- Joins a saw's fence to the round rod on which it slides.
- Datum: the rod's axis. The rod is 19.94 mm stainless and lies square to the fence.
- The fence, 3 mm stainless, ends 38 mm from the axis on the blade side. Its foot lies 6 mm above the axis and is to be welded on, with an ear that runs on along this part's side to 14 mm from the axis.
- A grip plate, 9.5 mm thick, is to be welded underneath, starting 3 mm on the blade side of the axis.
- The table's edge is 45 mm from the axis on the blade side. A screw head stands 4.4 mm out of it, 18 mm below the axis, and this part slides past.
- The joint to the rod must not slip, but must come apart for repair. Nothing sharp may stick out toward the aisle.
- Load: 100 N sideways on the fence, 598 mm from the rod.
- Washed daily; 200 a year.

The fence pulls on the rod with a lever of 598 mm, so the joint must hold 60 N·m. A solid round of 304, 36 mm across, lets the rod pass straight through it and leaves 8 mm of metal above and below the hole. Stainless welds cleanly to the fence and the grip plate.

It is 66 mm long. One end meets the fence 38 mm from the rod, which keeps 7 mm clear of the table's edge and 2.6 mm clear of the screw head on it. The other end has an M8 thread down to the rod for a set screw. A recess 26 mm wide and 10 mm deep surrounds it, so a 12 mm long screw ends 6 mm below the face and catches nothing.

The boss is turned, with 0.5 mm chamfers on its outer edges and on the recess's rim, which faces the aisle and would otherwise be left a sharp, square edge. The rod's hole is then drilled to 19.7 mm and the M8 tapped in one jig, so the screw meets the rod on its centre. Welding can pull the hole by more than the rod's 0.06 mm of play, so it is reamed to 20 mm only after the fence and the grip plate are on.

The part in FreeCAD (millimetres):

```python
"""Fence boss.

z = 0 is the end at the fence, and z points to the aisle; the rod's axis runs along y at z = 38.
ROD_X and BOSS_X are measured from the face of the saw's doors.
"""

import FreeCAD as App
import Part
from FreeCAD import Vector

ROD_D = 20
ROD_X = 440
BOSS_D = 36
BOSS_X = (402, 468)
BOSS_MOUTH = (26, 10)

length, rod = BOSS_X[1] - BOSS_X[0], ROD_X - BOSS_X[0]
mouth_d, mouth_depth = BOSS_MOUTH
boss = Part.makeCylinder(BOSS_D / 2, length)
boss = boss.cut(Part.makeCylinder(8 / 2, length - rod, Vector(0, 0, rod)))
boss = boss.cut(Part.makeCylinder(mouth_d / 2, mouth_depth, Vector(0, 0, length - mouth_depth)))

# the outer edges and the recess's rim
rims = [
    e
    for e in boss.Edges
    if isinstance(e.Curve, Part.Circle) and round(e.Curve.Center.z, 3) in (0, length)
]
boss = boss.makeChamfer(0.5, rims)

rod_hole = Part.makeCylinder(ROD_D / 2, 2 * BOSS_D, Vector(0, -BOSS_D, rod), Vector(0, 1, 0))

result = boss.cut(rod_hole)
Part.show(result)
```
